Five thin leads feed a carriage that crosses 90 mm inside a tabletop rover. They roll over in a flat loop, and this fixed part supports the lower strand. Datum: x right from the machine's centre as seen from its front, y aft from the foot of its nose, z up from the table (mm).

- The leads lie side by side in a band 10 wide at y 127, on z 130.5. They come from the left and are tied down left of x 18 with a 2.5 mm cable tie.
- The straight strand reaches x 63 at most; the bend beyond it, 20 high, must stay free.
- It mounts on a vertical sheet wall with its inner face at x 72.5, by two 2 mm screws at y 158, z 110 and 122.
- It also holds a Hall switch, 4 × 3.2 × 1.5, face up at x 67, y 145, z 146. A magnet passes 1.5 above. The switch's lead leaves forward.
- It carries only the leads' weight. Dry indoor use.
- Ten a year.

The load is next to nothing, and the trouble is joining three places at different heights. A powder print in PA12 does that in one piece, left as blasted.

The channel runs from x 18 to 66, just past the end of the straight strand, and its far end is open for the bend. It is 10.6 mm wide inside for the 10 mm band, with a 2 mm floor and walls 3.5 mm high and 1.2 mm thick. These keep the leads from wandering sideways as they roll.

At the near end a tongue 6.5 mm long continues the floor. The tie goes round it and the leads, and a head 2 mm wider than the tongue keeps the tie from slipping off.

A short arm leads back to a 7 mm square post, whose top has a pocket for the switch with a way out forward for its lead. The post joins a plate 4 mm thick that takes both screws, so the switch stands close to its fixing.

CAD program (CadQuery, mm):

```python
"""Cable trough. The fixed strand of the cross loop lies in it; its post bears the cross travel's home switch."""

import cadquery as cq

GAP = 0.3  # on each side of the leads, and across the pocket and the switch glued into it
MAGNET_H = 2
M2_CLEAR = 2.2
SHEET = 1.5
SIDE_X = 74
SIDE_ROWS = (98, 110, 122)
BRACKET_SCREW_Y, BRACKET_T = 158, 4  # the plate that is screwed to the sheet wall
CROSS_LEFT = -39
SLIDE_WING = 21.5
BASKET_WALL = 1.2
TONGUE_W = 10
TONGUE_T = 2
TONGUE_L = 6.5
TONGUE_HEAD = 1.5
TIE_T = 1
ROLL_Y, ROLL_ZS, ROLL_X, TROUGH_END, TROUGH_H = 127, (130.5, 150.5), 12, 66, 3.5  # ROLL_X is the tip of the tongue on the carriage, when that stands at x 0
ARM_XS = (16, 21)
HALL = (4, 3.2, 1.5)
HOME_GAP = 1.5
CROSS_HOME_Y = 145
BEAM_X = SIDE_X - SHEET
CROSS = (CROSS_LEFT, BEAM_X - SLIDE_WING)
HOME_Z = ROLL_ZS[1] - MAGNET_H - 1 - HOME_GAP  # top of the post, HOME_GAP under the magnet
ROLL_FIXED_X = ROLL_X + (CROSS[1] + CROSS[0]) / 2  # the fixed tongue's root


def block(xs, ys, zs):
    """A rib, pad or pocket between three pairs of coordinates."""
    size = [b - a for a, b in (xs, ys, zs)]
    return cq.Workplane("XY").box(*size, centered=False).translate((xs[0], ys[0], zs[0]))


CROSS_HOME = (ARM_XS[0] + CROSS[1], CROSS_HOME_Y, HOME_Z)


def bracket(y):
    """A plate against the sheet wall, from y back to its two screws."""
    plate = block((BEAM_X - BRACKET_T, BEAM_X), (y, BRACKET_SCREW_Y + 3), (SIDE_ROWS[1] - 3, SIDE_ROWS[2] + 3))
    holes = (
        cq.Workplane("YZ", origin=(BEAM_X, 0, 0))
        .pushPoints([(BRACKET_SCREW_Y, z) for z in SIDE_ROWS[1:]])
        .circle(M2_CLEAR / 2)
        .extrude(-BRACKET_T)
    )
    return plate.cut(holes)


def tongue():
    """Leads are tied down on it, and its wider head keeps the tie on."""
    head = TONGUE_W / 2 + TIE_T
    return (
        block((0, TONGUE_L), (-TONGUE_W / 2, TONGUE_W / 2), (-TONGUE_T, 0))
        .union(block((TONGUE_L - TONGUE_HEAD, TONGUE_L), (-head, head), (-TONGUE_T, 0)))
        .faces(">X")
        .edges("|Y")
        .fillet(0.6)
    )


def hall_seat(place):
    """A pocket for a Hall switch, with a way out for its lead toward -y."""
    return (
        cq.Workplane("XY", origin=place)
        .rect(HALL[0] + GAP, HALL[1] + GAP)
        .extrude(-HALL[2])
        .union(
            cq.Workplane("XY", origin=place)
            .center(0, -HALL[1])
            .rect(HALL[0] - 1, 2 * HALL[1])
            .extrude(-HALL[2])
        )
    )


floor, half = ROLL_ZS[0], TONGUE_W / 2 + GAP
post_x, post_y, _ = CROSS_HOME
post_ys = (post_y - 3.5, post_y + 3.5)
trough = (
    block((ROLL_FIXED_X, TROUGH_END), (ROLL_Y - half - BASKET_WALL, ROLL_Y + half + BASKET_WALL), (floor - TONGUE_T, floor + TROUGH_H))
    .cut(block((ROLL_FIXED_X, TROUGH_END), (ROLL_Y - half, ROLL_Y + half), (floor, floor + TROUGH_H)))
    .union(tongue().rotate((0, 0, 0), (0, 0, 1), 180).translate((ROLL_FIXED_X, ROLL_Y, floor)))
    .union(block((TROUGH_END - 8, TROUGH_END), (ROLL_Y + half, post_ys[1]), (floor - TONGUE_T, floor + 1)))
    .union(block((post_x - 3.5, post_x + 3.5), post_ys, (SIDE_ROWS[2], HOME_Z)))
    .union(bracket(post_ys[0]))
    .cut(hall_seat(CROSS_HOME))
)

result = trough
```
